A carbon arm tube, 63 mm outside with a 2 mm wall, has two 24 mm cable holes in it, one on each side at mid-height, 90 mm inboard of the rotors' axis. They cut away a good part of the wall just where the motors' loads enter. Please design the reinforcement.

Two rotors lift with 1,150 N together at full thrust, so the tube bends by 104 N m at the holes. Uneven lift can also twist it by about 100 N m.

The motor mount's face stands 60 mm from the rotors' axis. Controllers flank the tube from 113 mm inboard, and leave a radius of 35.5 mm round its axis. Each hole has a rubber grommet 27 mm across, which stands 1.5 mm out of the tube and must stay visible. The arm is hosed down daily. Four arms per aircraft, 1,200 pieces a year.

Twist needs a closed ring round the holes, so a patch on each side would do less than a sleeve. I saw 50 mm from 6061-T6 tube, 70 mm outside with a 5 mm wall, bore it to 63.4 mm, which leaves a 3.3 mm wall, and drill once across for both holes. Tube with a 3.3 mm wall is not a stock size, and an extruded bore is not true enough for the glue.

The bore of 63.4 mm leaves 0.2 mm all round for glue. Wet carbon corrodes aluminium that touches it, so the collar is anodised after drilling, 0.1 mm glass beads in the glue hold it off the tube, and the glue fills the gap right out to the collar's ends and holes. The outside stays half a millimetre within the controllers' limit. The cross hole is 28 mm, so the 27 mm grommets sit on the carbon and not on the collar.

At the holes the tube loses about 2 × 24 × 2 = 96 mm² of its 383. The collar brings 691 mm², less 2 × 28 × 3.3 = 185 for its own holes, which is more than five times the loss. The holes lie 21 mm from one end, so that the collar fits between the motor mount and the controllers' ends.

CAD program (OpenSCAD, mm):

```openscad
// Mount collar. Doubles the tube round the holes for the leads.
//
// x runs outward along the arm from the collar's inboard end, which lies 111 mm inboard of the rotors' axis.

$fn = 96;

LEAD_HOLE_AT = 90;
MOUNT_COLLAR = [70, 3.3, 50];   // diameter, wall, length
MOUNT_COLLAR_AT = -111;
MOUNT_COLLAR_HOLE = 28;
eps = 0.01;


// A tube along x from 0.
module tube(d, wall, length) {
    rotate([0, 90, 0])
        difference() {
            cylinder(d = d, h = length);
            translate([0, 0, -eps])
                cylinder(d = d - 2 * wall, h = length + 2 * eps);
        }
}


module cross_hole(x, d, reach = 60) {
    translate([x, 0, 0])
        rotate([90, 0, 0])
            cylinder(d = d, h = 2 * reach, center = true);
}


difference() {
    tube(MOUNT_COLLAR[0], MOUNT_COLLAR[1], MOUNT_COLLAR[2]);
    cross_hole(-LEAD_HOLE_AT - MOUNT_COLLAR_AT, MOUNT_COLLAR_HOLE);
}
```
